This is the lowest tier of an oil diffusion pump's jet stack, 200 a year: it stands in 24 mm of silicone oil at about 240 °C, carries the clamped tiers above and lifts out through a 501 mm inlet. From the boiler floor and the axis, its foot sits in a recess 491.6 mm across, over a rear locating block 12 wide and 13 high that aims a 39.8 mm ejector nozzle, 155 up through the rear wall; a splash ring and plate, 439.8 across, fit inside at 62 and 86. The next tier rests at 450 with a 295 mm bore round its seat, and its skirt opens from 147.5 radius at 433 to 225 at 345, so that vapour blows down between skirt and base, while pumped air and returning oil descend inside the 500 mm shell.

The base is a boiler hood, a seat and half of a ring nozzle in one piece. It is spun from 2 mm DC01 and nickel plated. Its radius never shrinks from top to foot, so it comes off the mandrel, and 200 a year need no press die.

Vapour leaves the 294 mm neck by 24 holes of 25 mm, 11,800 mm² in all. The shoulder below leaves a throat of about 5 mm under the next tier's skirt, some 6,400 mm², so the throat and not the holes meters the flow. At the lip the gap has widened to 21 mm, which speeds the vapour up.

Lower down the wall is 444 across and leaves a 28 mm ring for the air. The foot flares to 490, which passes the inlet and has 0.8 mm a side in the recess.

Six notches, 30 × 10, lie below the oil's surface: oil gets in and vapour cannot get out. A 13 mm slot fits the locating block, and its mouth flares to 26 to find it.

The part in CadQuery (millimetres):

```python
"""Jet base, drawn upside down: z = 0 is the underside of its flat top, 448 above the boiler floor, and z runs down to the foot; +Y is the rear."""

import cadquery as cq

BODY_R = 255
FORE_Z = 325
BOILER_Z = 150
BOILER_T = 20
FLOOR = BOILER_Z + BOILER_T
BLOCK = (12, 20, 13)
SHEET, CORNER = 2, 6
BASE_NECK = 145
BASE_R = 220
FOOT_R = 243
BASE_H = 448
BASE = [(125, 0), (BASE_NECK, 0), (BASE_NECK, 58), (202, 86), (202, 118), (BASE_R, 170), (BASE_R, BASE_H - 52),
        (FOOT_R, BASE_H - 34), (FOOT_R, BASE_H)]
PORT_D = 25
PORT_DEPTH = 35
BASE_PORTS = 24
NOTCH, NOTCHES, KEY_SLOT, KEY_LEAD = (30, 10), 6, (BLOCK[0] + 1, BLOCK[2] + 2), 13
EJECTOR_D = 40
BASE_Z = FLOOR + BASE_H
TRIM = 20  # spare metal past both ends of the profile, cut off after spinning


def mandrel(profile):
    (r0, z0), (r1, z1) = profile[0], profile[-1]
    points = [(r0 - TRIM, z0), *profile[1:-1], (r1, z1 + TRIM), (r0 - TRIM, z1 + TRIM)]
    return cq.Wire.makePolygon([(r, 0, z) for r, z in points], close=True).fillet(CORNER)


def spun(profile, t=SHEET, ports=0):
    """A spinning with its flat end down; vapour leaves by a ring of ports in its neck."""
    inside = mandrel(profile)
    outside = inside.offset2D(t)[0]
    piece = (
        cq.Workplane("XZ")
        .newObject([outside, inside])
        .toPending()
        .revolve(360, (0, 0, 0), (0, 1, 0))
    )
    trimmed = (
        cq.Workplane("XY", origin=(0, 0, -2 * t))
        .circle(profile[-1][0] + 2 * t)
        .circle(profile[0][0])
        .extrude(profile[-1][1] + 2 * t)
    )
    piece = piece.intersect(trimmed)
    if ports:
        port = cq.Workplane("YZ").circle(PORT_D / 2).extrude(2 * t, both=True).val()
        piece = piece.cut(
            cq.Workplane("XY", origin=(0, 0, PORT_DEPTH))
            .polarArray(profile[1][0], 180 / ports, 360, ports)
            .eachpoint(lambda loc: port.moved(loc))
        )
    return piece


piece = spun(BASE, ports=BASE_PORTS)

ejector = (
    cq.Workplane("XZ", origin=(0, BASE_R, BASE_Z - FORE_Z))
    .circle(EJECTOR_D / 2)
    .extrude(2 * SHEET, both=True)
)
piece = piece.cut(ejector)

# oil returns through these
notches = (
    cq.Workplane("XY", origin=(0, 0, BASE_H - NOTCH[1]))
    .polarArray(FOOT_R, 0, 360, NOTCHES)
    .box(4 * SHEET, *NOTCH, centered=(True, True, False), combine=False)
)
piece = piece.cut(notches)

# sits over the locating block
key_slot = (
    cq.Workplane("XY", origin=(0, FOOT_R, BASE_H - KEY_SLOT[1]))
    .box(KEY_SLOT[0], 4 * SHEET, KEY_SLOT[1], centered=(True, True, False))
)
piece = piece.cut(key_slot)

# flares the slot's mouth
key_lead = (
    cq.Workplane("XZ", origin=(0, 0, BASE_H))
    .polygon(4, 2 * KEY_LEAD)
    .extrude(-BODY_R)
)
piece = piece.cut(key_lead)

result = piece
```
